Where the nozzle of a fireplace bellows meets the wood, a hinge, the nozzle's end and the ends of a folding side wall need covering, on 30,000 products a year. The hinge line is x = 0, with the nozzle toward -x. At x = -37 the nozzle is 32 mm wide and 17 mm high. Behind it the wood is 23.8 mm high at the hinge; its half-width is 31.9 mm there and grows at 34° a side. The top rises rearward at 6.5° to x = 11, then at only 1°, and carries a layer 1.6 mm thick as far as x = 6; the underside slopes down rearward at 7.5° to x = 10 and carries a layer 0.8 mm thick, also as far as x = 6. Behind the hinge only the upper paddle, a 12 mm board, swings up 27° about the top face, while the wood below stays fixed to the nose, so the joint opens 5 mm at that board's underside, and a pleat stands out up to 6 mm from the wood at each side. The cover must follow this without binding, and leave the nozzle bare ahead of x = -38. Soot and radiant heat reach it.

The cover has to bend with every stroke, so it is 0.8 mm faux leather, die-cut in one piece and wrapped round the nose. Its folds are straight with a 4 mm inside radius, which lets the shape unroll flat.

On top it runs from x = -37 to x = 20, across the hinge and on to the moving board. The visible rear edge there has an 8 mm hem turned under. The rear edge then slants forward down the sides to about x = 6 underneath, passing the moving board's underside at x = 13. The leather still spans the joint where it opens, but less of it hangs between the rising board and the fixed wood than with an edge straight down.

The sides stand off 1.5 mm at the nozzle and 6 mm at the rear. Between these places they run straight past the hollow in the wood's outline, which leaves more than 6 mm at the hinge and clears the pleat. The slack pays out as the board rises. Glue and tacks hold only the top and the underside.

The ends lap out of sight underneath. At mid-length each runs about 19 mm past the middle, so a tack 15.5 mm to either side goes through both layers.

The model, in CadQuery:

```python
"""Collar. One flat piece, wrapped round the nose and lapped under it.

Heights count from the flat underside of the wood behind x = 10.
"""

import cadquery as cq
from math import cos, radians, sin, tan

PLY = 12
BELLY_X, BELLY_W, BELLY_R = 86, 155, 60
FLANK = 34  # angle of the outline before the belly
CLOSED_GAP, REST_ANGLE = 2.2, 1  # gap between the shut paddles at the hinge, and the slope of the upper one
KNEE_X, TAPER_END = -18, 10  # the wooden nose
RAKE, KEEL = 6.5, 7.5  # slopes of its top and underside, from the knee to the taper's end
STEEL = 0.5
TIP_X, TIP_W, TIP_H, NOZZLE_Z = -117, 9.5, 7.5, 14
SPREAD, RISE = 8, 3.5  # taper of each side, and of top and bottom
GLUE = 0.2
HIDE = 0.8
HOOD_END = 6  # up to here the folding side wall's ends turn over the top and under the nose
COLLAR_FRONT, COLLAR_REAR, HEM = -37, 20, 8  # only its top is hemmed
HEM_ANGLE = 180 + RAKE - REST_ANGLE  # the hem lies on the upper paddle
COLLAR_R, COLLAR_LEAN = 4, 2
COLLAR_SLACK = (1.5, 6)  # at the nozzle and at the paddle: its sides stand off, and pay out as the paddle rises
COLLAR_LAP = 38  # angle of its ends, which lap under the nose
LAYER = HIDE + 0.04
TOP = 2 * PLY + CLOSED_GAP


def slope(angle):
    return tan(radians(angle))


def nozzle_y(x):
    return TIP_W / 2 + (x - TIP_X) * slope(SPREAD)


def nozzle_z(x, inset=0):
    return NOZZLE_Z + TIP_H / 2 - inset + (x - TIP_X) * slope(RISE)


def flank_y(x):
    return BELLY_W / 2 - BELLY_R + BELLY_R / cos(radians(FLANK)) + (x - BELLY_X) * slope(FLANK)


def deck_z(x):
    return nozzle_z(KNEE_X, STEEL + GLUE) + (x - KNEE_X) * slope(RAKE)


def keel_z(x):
    return (TAPER_END - x) * slope(KEEL)


UNDER = cq.Location((0, 0, keel_z(0)), (0, 1, 0), KEEL) * cq.Location((0, 0, 0), (1, 0, 0), 180)


def collar_planes(drop):
    """Half of the collar's inside, facing outward: top, side and underside; then its front edge, rear edge and end."""
    front = cq.Vector(COLLAR_FRONT, nozzle_y(COLLAR_FRONT) + COLLAR_SLACK[0], deck_z(COLLAR_FRONT) + 2 * HIDE)
    rear = cq.Vector(COLLAR_REAR, flank_y(COLLAR_REAR) + COLLAR_SLACK[1], deck_z(COLLAR_REAR) + 2 * HIDE)
    top = cq.Location((rear.x, 0, rear.z), (0, 1, 0), -RAKE)
    side = cq.Plane(front, normal=(rear - front).cross(cq.Vector(0, slope(COLLAR_LEAN), -1)))
    under = cq.Plane(UNDER * cq.Location((0, 0, HIDE + drop)))
    edge = cq.Plane(rear, normal=cq.Vector(0, 1, 0).cross(rear - cq.Vector(HOOD_END, 0, 0)))  # below, it ends near the hinge
    end = cq.Plane(top * cq.Location((0, 0, 0), (1, 0, 0), 90 - COLLAR_LAP))
    return cq.Plane(top), side, under, cq.Plane(front, normal=(-1, 0, 0)), edge, end


def collar_half(drop):
    core = cq.Workplane().box(BELLY_W, BELLY_W, BELLY_W)
    for plane in collar_planes(drop):
        core = core.cut(cq.Workplane(plane).rect(4 * BELLY_W, 4 * BELLY_W).extrude(2 * BELLY_W))
    core = core.faces(">Y").edges("not(<X or >X)").fillet(COLLAR_R)
    # all but the front edge, rear edge and end
    walls = [face.thicken(HIDE) for face in core.faces("not(<X or >X or <Y)").vals()]
    return cq.Workplane(obj=walls[0].fuse(*walls[1:]))


def curl(radius, angle, run=0):
    """A point of the hem's section: round the roll by angle, then straight on by run."""
    a = radians(angle)
    return radius * sin(a) + run * cos(a), radius * cos(a) - HIDE - run * sin(a)


top = collar_planes(0)[0]
hem = (
    cq.Workplane(cq.Plane(top.origin, top.xDir, (0, -1, 0)))
    .moveTo(*curl(2 * HIDE, 0))
    .threePointArc(curl(2 * HIDE, HEM_ANGLE / 2), curl(2 * HIDE, HEM_ANGLE))
    .lineTo(*curl(2 * HIDE, HEM_ANGLE, HEM))
    .lineTo(*curl(HIDE, HEM_ANGLE, HEM))
    .lineTo(*curl(HIDE, HEM_ANGLE))
    .threePointArc(curl(HIDE, HEM_ANGLE / 2), curl(HIDE, 0))
    .close()
    .extrude(flank_y(COLLAR_REAR), both=True)
)

# the hem is trimmed to the flanks of the paddle
flanks = (
    cq.Workplane("XY")
    .polyline([
        (0, -flank_y(0)),
        (2 * COLLAR_REAR, -flank_y(2 * COLLAR_REAR)),
        (2 * COLLAR_REAR, flank_y(2 * COLLAR_REAR)),
        (0, flank_y(0)),
    ])
    .close()
    .extrude(2 * TOP)
)

collar = (
    hem.intersect(flanks)
    .union(collar_half(0))
    .union(collar_half(LAYER).mirror("XZ"))
)

result = collar
```
